A hydraulic cylinder helps a robot's shoulder, fed by gas accumulators. This part closes the cylinder's rod end and links it to them. Distances are from its rear face, on the cylinder's axis.

- Barrel, behind: 90 mm outside, 74 mm bore, with a spigot 81.96 mm across that enters 5.5 mm.
- Rod guide, put in from the barrel's side: nose 49.96 mm, with a 58 mm collar whose front bears at 6 mm. A circlip on the nose lies at 45 mm. An O-ring on the nose, at 16 mm, must enter unhurt.
- Two accumulators, 108 mm across and 192 mm long, on M20x1.5 studs 13 mm long, pointing back beside the barrel.
- Filling valve and bursting disc: M16x1.5. Gauge: M12x1.5, facing sideways.
- Oil at 150 to 222 bar; the disc opens at 280.
- 300 a year.

All ports must meet without pipes, which could leak at 280 bar. I mill one block from S355 flat bar, 104 x 310 x 45 mm. This steel can be welded to the barrel.

The accumulators sit 125 mm to each side, which leaves 26 mm between them and the barrel. From each end a 12 mm bore runs inward at 26 mm depth. It crosses the accumulator's port and meets a 6 mm way that opens 33 mm from the axis, between the guide's collar and the barrel's bore. The filling valve and the bursting disc close the two bores, so no blind plugs are needed. The gauge taps one of them from the side.

An 82 mm recess, 6 mm deep, centres the barrel. The 50 mm bore is reamed after welding, since the heat would pull it out of round. A cone of 18° at its inner end lets the O-ring slip in. The oil presses the guide's collar against the head, so the circlip carries almost nothing.

CAD program (build123d, mm):

```python
"""Balancer head. z runs forward along the cylinder's axis, from the pivot at its far end; the head's rear face lies at z = 400."""

import math
from collections import namedtuple
from build123d import *

X, Y, Z = Vector(1, 0, 0), Vector(0, 1, 0), Vector(0, 0, 1)
HERE = Location()


def frame(origin, z, x=None):
    """A place whose z points along z; its x lies along X, or along Y where z does."""
    return Plane(origin, x or (Y if abs(z.X) > 0.9 else X), z).location


def grid(xs, ys):
    return [(x, y) for x in xs for y in ys]


OVER = Rot(180, 0, 0)
PITCH = {3: 0.5, 4: 0.7, 5: 0.8, 6: 1, 8: 1.25, 10: 1.5, 12: 1.75, 16: 2, 20: 2.5, 24: 3}
Drilling = namedtuple("Drilling", "at along d depth tap thread ream pitch", defaults=(0, 0, 0, 0))


def point(place, *xyz):
    return (place * Pos(*xyz)).position


def way(place, v=Z):
    return point(place, *v) - place.position


def holes(place, spots, d, depth, ream=0):
    """Holes that go down from the plane of place."""
    return [Drilling(point(place, *s), -way(place), d, depth, ream=ream) for s in spots]


def tapped(place, spots, size, thread, depth=None, pitch=None):
    pitch = pitch or PITCH[size]
    return [Drilling(point(place, *s), -way(place), round(size - pitch + 0.01, 1), depth or thread + 3 * pitch, size, thread, 0, pitch) for s in spots]


def polygon(points, place=HERE):
    return place * Face(Wire.make_polygon([(*p, 0) for p in points]))


def spun(profile, place=HERE):
    """The solid that a profile of (radius, z) sweeps about the z of place."""
    return place * Solid.revolve(Face(Wire.make_polygon([(r, 0, z) for r, z in profile])), 360, Axis.Z)


def turn(profile, place=HERE, mode=Mode.ADD):
    add(spun(profile, place), mode=mode)


def disc(d, z0, z1, place=HERE, mode=Mode.ADD, bore=0):
    turn([(bore / 2, z0), (d / 2, z0), (d / 2, z1), (bore / 2, z1)], place, mode)


def rounded(xs, ys, radius, place=HERE):
    face = polygon([(xs[0], ys[0]), (xs[1], ys[0]), (xs[1], ys[1]), (xs[0], ys[1])])
    return place * face.fillet_2d(radius, face.vertices())


def pad(xs, ys, zs, radius, place=HERE, draft=0.0, mode=Mode.ADD):
    """A block with round corners that narrows by its draft from the first height to the second."""
    lean = abs(zs[1] - zs[0]) * math.tan(math.radians(draft))
    ends = [rounded((xs[0] + s, xs[1] - s), (ys[0] + s, ys[1] - s), radius - s, place * Pos(0, 0, z)) for s, z in zip((0, lean), zs)]
    if draft:
        loft(ends, ruled=True, mode=mode)
    else:
        extrude(ends[0], zs[1] - zs[0], dir=way(place), mode=mode)


def drill(drillings):
    """Cuts the holes, each with its drill's point; threads are plain."""
    bits = []
    for h in drillings:
        wide, deep = (h.tap, h.thread) if h.tap else (h.ream, h.depth)
        profile = [(0, 0), *([(wide / 2, 0), (wide / 2, deep), (h.d / 2, deep)] if wide else [(h.d / 2, 0)]), (h.d / 2, h.depth), (0, h.depth + 0.3 * h.d)]
        bits.append(spun(dict.fromkeys(profile), Plane(h.at, z_dir=h.along).location))
    add(bits, mode=Mode.SUBTRACT)


GLAND_D = 50
HEAD_FROM = 400
HEAD_TO = 445
BARREL_SPIGOT, RECESS, PORT_Y = 82, HEAD_FROM + 6, 33
HEAD_LEAD = ((GLAND_D + 3, RECESS), (GLAND_D, RECESS + 4.5))
ACCUMULATOR_Y = 125
HEAD_REAR = Pos(0, 0, HEAD_FROM) * OVER
HEAD_HALF = (52, ACCUMULATOR_Y + 30)
HEAD_PLUGS = [frame((0, side * HEAD_HALF[1], HEAD_FROM + 26), Y * side) for side in (1, -1)]
GAUGE = frame((HEAD_HALF[0], 95, HEAD_FROM + 26), X, Z)
HEAD_HOLES = [*tapped(HEAD_REAR, grid([0], (-ACCUMULATOR_Y, ACCUMULATOR_Y)), 20, 16, 24, 1.5), *holes(Pos(0, 0, RECESS) * OVER, grid([0], (-PORT_Y, PORT_Y)), 6, 19),
              *(h for at in HEAD_PLUGS for h in (*holes(at, [(0, 0)], 12, HEAD_HALF[1] - PORT_Y + 1), *tapped(at, [(0, 0)], 16, 13, 16, 1.5))), *tapped(GAUGE, [(0, 0)], 12, 13, HEAD_HALF[0] - 1, 1.5)]
HEAD_ROUND = 38

with BuildPart() as p:
    pad((-HEAD_HALF[0], HEAD_HALF[0]), (-HEAD_HALF[1], HEAD_HALF[1]), (HEAD_FROM, HEAD_TO), HEAD_ROUND)
    disc(GLAND_D, HEAD_FROM, HEAD_TO, mode=Mode.SUBTRACT)
    disc(BARREL_SPIGOT, HEAD_FROM, RECESS, mode=Mode.SUBTRACT)
    turn([(0, RECESS), *((d / 2, z) for d, z in HEAD_LEAD), (0, HEAD_LEAD[1][1])], mode=Mode.SUBTRACT)
    for hole in HEAD_HOLES:
        drill([hole])

result = p.part
```
